- A glove box has an upright front that leans back 35° above a sill. This part joins the frame at each end of the sill, left and right; 600 a year.
- Datum: the bend line between the two front faces, at the box's outer side face.
- Upright and sloping side bars: 20 mm square tubes, 17 mm bore, 145° apart, each ending 27 mm from the bend line.
- Sill bar: a hollow section bent to the same 145°, 27 mm along each outer flank, 20 mm deep, with 1.5 mm walls. It starts 20 mm in from the side face.
- Side pane: 3 mm at its edge, in a rubber channel squeezed to 6 mm. The channel's centre is 4.5 mm in from the side face, and it occupies the band 20 to 30 mm behind the front faces. It must be held and sealed without a break round the bend.
- Three 4 kg lid catches pull on the sill: 118 N, so 59 N at each end.
- Static drains through the joint, below 1 GΩ to earth. Dry nitrogen at 50 Pa, -10 to +60 °C.

Three bars and a pane's edge meet here at 145°, which a square connector does not fit. Moulding in dissipative polycarbonate gives the shape in one piece and carries charge between the bars.

Both flanks are 27 mm long, so the part is symmetrical about the bend and one mould serves left and right.

Two lips, 1.5 mm thick and 10 mm deep, carry the 6 mm groove round the bend. Without them the rubber channel would be unsupported between the side bars, and gas could pass. The groove opens across the main pull of the mould, so it needs a slide; its flanks flare by 0.5° to release it.

A hollow leg enters the sill and two trough-shaped legs enter the side bars, each 18 mm long. All are cored from one side. Six ribs on the hollow leg keep it tight in spite of its draft, and elastic sealant holds the joints. The leg's root has about 230 mm² of section, so 59 N shears it at about 0.3 MPa.

The part in CadQuery (millimetres):

```python
"""Sill corner."""

from math import cos, radians, sin, tan
import cadquery as cq

LEAN = 35
TUBE, WALL, LIP, GROOVE, EDGE_R = 20, 1.5, 10, 6, 1.5
SILL = (180 - LEAN, 27)
LEG, LEG_WALL, LEG_LEAD, RIB, TIGHT, DRAFT = 18, 2, 0.8, 0.8, 0.04, 0.5


def outline(form, inset=0, depth=TUBE):
    """A bar's tube: the outer edge at the origin, the first flank along x."""
    angle, flank = form
    mitre, far, deep = 1 / tan(radians(angle / 2)), flank - inset, depth - inset
    first = [(inset * mitre, inset), (far, inset), (far, deep)]
    bend = [(deep * mitre, deep), second_flank(form, far, deep)]
    return [*first, *bend, second_flank(form, far, inset)]


def second_flank(form, along, deep):
    a = radians(form[0])
    return along * cos(a) + deep * sin(a), along * sin(a) - deep * cos(a)


def corner_groove(form):
    """What a slide takes out of an angled corner: the side pane's groove, and the room over its inner lip."""
    angle, flank = form
    a, flare = radians(angle / 2), (LIP + 1) * tan(radians(DRAFT))
    mitre = cq.Plane(origin=(0, 0, 0), xDir=(cos(a), sin(a), 0), normal=(sin(a), -cos(a), 0))
    piece = cq.Workplane("YZ")
    for z, high in ((WALL, GROOVE), (2 * WALL + GROOVE, TUBE)):
        piece = piece.polyline(
            [(TUBE, z), (TUBE + LIP + 1, z - flare), (TUBE + LIP + 1, z + high + flare), (TUBE, z + high)]
        ).close()
    piece = piece.extrude(flank + 1)
    half = cq.Workplane(mitre).rect(200, 200).extrude(100)
    return piece.intersect(half).mirror(mitre.zDir, union=True)


def parting(form, z, inset=0):
    """The outline with its lip at height z, the outer edge rounded."""
    along = (EDGE_R + 0.5) / tan(radians(form[0] / 2))
    start = (along, inset)
    return (
        cq.Workplane(origin=(0, 0, z))
        .polyline([start, *outline(form, inset, TUBE + LIP)[1:], second_flank(form, along, inset)])
        .tangentArcPoint(start, relative=False)
        .close()
    )


form = SILL

angle, flank = form
inset = WALL - TIGHT
side = TUBE - 2 * inset
roots = [
    cq.Location((flank, TUBE / 2, TUBE - inset)),
    cq.Location((*second_flank(form, flank, TUBE / 2), TUBE - inset), (0, 0, 1), angle),
]


def free(edge):
    middle = edge.Center()
    return middle.y < TUBE and all(
        (root.inverse * cq.Location(middle)).toTuple()[0][0] < -1 for root in roots
    )


leg = (
    cq.Workplane()
    .center(LEG / 2 - 0.5, 0)
    .rect(LEG + 1, side)
    .extrude(-side, taper=DRAFT)
    .faces(">X")
    .edges("not >Z")
    .chamfer(LEG_LEAD)
)
leg = leg.cut(
    cq.Workplane()
    .center((LEG - LEG_WALL) / 2, 0)
    .rect(LEG - LEG_WALL, side - 2 * LEG_WALL)
    .extrude(LEG_WALL - side, taper=DRAFT)
)

# the tube, drafted both ways from the parting plane
drop = TUBE - inset
lower = cq.Solid.makeLoft(
    [parting(form, drop).val(), parting(form, 0, drop * tan(radians(DRAFT))).val()], True
)
piece = cq.Workplane(obj=lower).faces("<Z").edges().filter(free).fillet(EDGE_R)
piece = piece.union(parting(form, drop).extrude(inset, taper=DRAFT))
piece = piece.cut(corner_groove(form))

plug = (
    cq.Workplane(origin=(0, 0, TUBE))
    .polyline(outline(form, WALL + 0.1))
    .close()
    .extrude(LEG, taper=DRAFT)
    .faces(">Z")
    .edges()
    .chamfer(LEG_LEAD)
)
piece = piece.union(plug)

# crush ribs grip along the drafted leg
corners = outline(form, inset + RIB)
middles = [((x0 + x1) / 2, (y0 + y1) / 2) for (x0, y0), (x1, y1) in zip(corners, corners[1:] + corners[:1])]
piece = piece.union(cq.Workplane(origin=(0, 0, TUBE)).pushPoints(middles).circle(RIB).extrude(LEG - 2))

# the hollow, open at the top
deep = TUBE + LEG - LEG_WALL - 1
hollow = [
    cq.Workplane(origin=(0, 0, z)).polyline(outline(form, inset + LEG_WALL + draft)).close().val()
    for z, draft in ((TUBE + LEG, 0), (TUBE + LEG - deep, deep * tan(radians(DRAFT))))
]
piece = piece.cut(cq.Workplane(obj=cq.Solid.makeLoft(hollow, True)))

for root in roots:
    piece = piece.union(cq.Workplane(obj=leg.val().moved(root)))

result = piece
```
